- Works in a truck's lift cylinder: oil below at up to 160 bar, air above.
- Bore 50 mm, honed steel; stroke 122.6 mm.
- Pushes a 36 mm ram whose lower end is flat, chamfered to 34.4 mm across, with an M16 thread 28 mm deep on its axis. With the forks down, that end stands 36 mm above the cylinder's floor.
- At the bottom it rests on the rim of that floor, round a pocket 44 mm in diameter and 1.5 mm deep that lets the oil in under it. At the top it meets a guide ring that surrounds the ram, with the full 31.4 kN.
- The weight of the forks always presses the ram down onto it.
- Annual quantity 1,200.

The ram is pressed onto the piston all the time, so the force should pass through flat faces and the thread need only keep the two together. The body is 36 mm high and carries an M16 stud 24 mm long on top, turned from the same bar. The ram's end bears on about 730 mm² around it: 31,400 / 730 = 43 MPa.

Cast iron takes that in compression and slides well in a steel bore. The body is 49.92 mm in diameter, with 19 mm of plain land above the seal groove for guidance.

The groove is 42 mm in diameter and 9 mm wide, for a standard 50 × 42 × 8 seal. It lies near the lower end, on the oil side. A 1 mm chamfer eases the piston into the barrel. An undercut at the stud's root lets the ram seat fully. Everything is turned from continuous-cast bar.

CAD program (CadQuery, mm):

```python
"""Piston."""

import cadquery as cq

BORE = 50
PISTON_HIGH = 36

SEAL_GROOVE = (42, 8, 17)
PISTON_STUD = (16, 24)

r, (groove, start, end), (stud, long) = BORE / 2 - 0.04, SEAL_GROOVE, PISTON_STUD

# A half section (radius, z), to be revolved about Z.
piston = (
    cq.Workplane("XZ")
    .polyline([
        (0, 0),
        (r - 1, 0),
        (r, 1),
        (r, start),
        (groove / 2, start),
        (groove / 2, end),
        (r, end),
        (r, PISTON_HIGH),
        (stud / 2 - 1.4, PISTON_HIGH),
        (stud / 2 - 1.4, PISTON_HIGH + 4),
        (stud / 2, PISTON_HIGH + 4),
        (stud / 2, PISTON_HIGH + long - 1.5),
        (stud / 2 - 1.5, PISTON_HIGH + long),
        (0, PISTON_HIGH + long),
    ])
    .close()
    .revolve(360, (0, 0), (0, 1))
)

result = piston
```
